- Holds a condenser's tubes and its fan, and leads all the air through the fins.
- Datum: front left corner of the fin block's housing, on the bay floor. All in mm.
- Eighteen 10 mm tubes run from side to side in three rows, 17.3, 52.0 and 86.6 behind the front. Rows one and three lie at heights 22 to 222 in steps of 40; row two lies 20 higher.
- The fins fill 1.4 to 218.6 across, up to height 262, and end 104 behind the front.
- Fan: 190 square plate, 174 bore, four 4.2 tapping screws on a 164 square; centre at 110 across, 132.5 up. It is 58 deep and stands behind.
- A water pan begins 211 behind the front.
- Floor holes for 4.2 screws: 13 outside each end of the 220 width, 34.6 and 116 back.
- Warm, dusty air; brushed clean from the front.
- 1,500 a year.

A box that is open in front does three jobs: its sides carry the tubes, its back carries the fan, and together with the top they form the duct. The bay floor closes it below, and the back reaches down to that floor, level with the underside of the feet. A back that ended above the bends of the feet, 2.4 mm up, would leave a slit with about 2% of the fan hole's area, through which the fan would draw air that has missed the fins. Tape could hardly be laid there, with less than 40 mm of height under the fan.

The top stands 1.7 mm clear of each side, so that it folds freely. These two slits together would let in air through another 2%. Aluminium foil tape, 25 mm wide, closes them: one strip along each upper edge, turned down over the rear corner. It goes on at the bench, before the box is screwed down. The model still lacks this tape.

The depth is the free choice. At 134 mm there are 29 mm between the last fins and the back, so air from the corners of the fin block can turn toward the 174 mm hole. With the fan behind it the whole is 192 mm deep, 19 mm short of the water pan.

Tube holes are 10.2 mm, so the tubes slide through both sides in assembly. The fan's screws form their thread in 3.2 mm holes. Feet turn outward by 22 mm, where a screwdriver reaches them beside the box.

I use 1.2 mm 304, laser cut and folded, which stands brushing and damp dust without a coat.

The part in CadQuery (millimetres):

```python
"""Coil housing."""

from math import cos, radians
import cadquery as cq

T = 1.2
ROWS_OF_TUBES = 3
TUBES = 6
TUBE_PITCH = 40
TUBE_D = 10
FIRST_TUBE = 22
ROW_PITCH = TUBE_PITCH * cos(radians(30))
COIL_L = 220
COIL_H = 265
FAN_D, FAN_HOLES = 174, 164
PILOT, CLEAR = 3.2, 4.5  # holes for a 4.2 tapping screw

deep = 134

COIL_FEET = [(x, y) for x in (-13, COIL_L + 13) for y in (ROW_PITCH, deep - 18)]

# Where the tubes of the coil lie
tubes = [
    ((r + 0.5) * ROW_PITCH, FIRST_TUBE + (i + r % 2 / 2) * TUBE_PITCH)
    for r in range(ROWS_OF_TUBES)
    for i in range(TUBES)
]


def block(low, high, bends, r):
    """Box between two corners, with some edges rounded."""
    size = [b - a for a, b in zip(low, high)]
    return cq.Workplane("XY", origin=low).box(*size, centered=False).edges(bends).fillet(r)


def fold(outer, inner, bends):
    """Folded sheet: what is left of the outer block around the inner one."""
    return block(*outer, bends, 2 * T).cut(block(*inner, bends, T))


# Sides and back
sides = fold(
    ((0, 0, 2 * T), (COIL_L, deep, COIL_H - 2 * T)),
    ((T, 0, 2 * T), (COIL_L - T, deep - T, COIL_H - 2 * T)),
    "|Z and >Y",
)

# Back and top; foil tape closes the slits between top and sides
top = fold(
    ((2 * T, 0, 2 * T), (COIL_L - 2 * T, deep, COIL_H)),
    ((2 * T, 0, 2 * T), (COIL_L - 2 * T, deep - T, COIL_H - T)),
    ">Y and >Z",
)

# Lower edge of the back and its corners, down to the floor; a slit of one sheet's thickness frees the bends of the feet
skirt = fold(
    ((0, deep - 8 + T, 0), (COIL_L, deep, 2 * T)),
    ((T, deep - 8 + T, 0), (COIL_L - T, deep - T, 2 * T)),
    "|Z and >Y",
)

# Feet
left_foot = fold(
    ((-22, 0, 0), (T, deep - 8, 10)),
    ((-22, 0, T), (0, deep - 8, 10)),
    ">X and <Z",
)
right_foot = fold(
    ((COIL_L - T, 0, 0), (COIL_L + 22, deep - 8, 10)),
    ((COIL_L, 0, T), (COIL_L + 22, deep - 8, 10)),
    "<X and <Z",
)

# Holes
tube_holes = cq.Workplane("YZ", origin=(-5, 0, 0)).pushPoints(tubes).circle(TUBE_D / 2 + 0.1).extrude(COIL_L + 10)
back = cq.Workplane("XZ", origin=(COIL_L / 2, deep, COIL_H / 2))
fan_hole = back.circle(FAN_D / 2).extrude(5, both=True)
fan_screws = (
    back.rect(FAN_HOLES, FAN_HOLES, forConstruction=True)
    .vertices()
    .circle(PILOT / 2)
    .extrude(5, both=True)
)
foot_holes = cq.Workplane("XY").pushPoints(COIL_FEET).circle(CLEAR / 2).extrude(5, both=True)

result = (
    sides.union(top)
    .union(skirt)
    .union(left_foot)
    .union(right_foot)
    .cut(tube_holes)
    .cut(fan_hole)
    .cut(fan_screws)
    .cut(foot_holes)
)
```
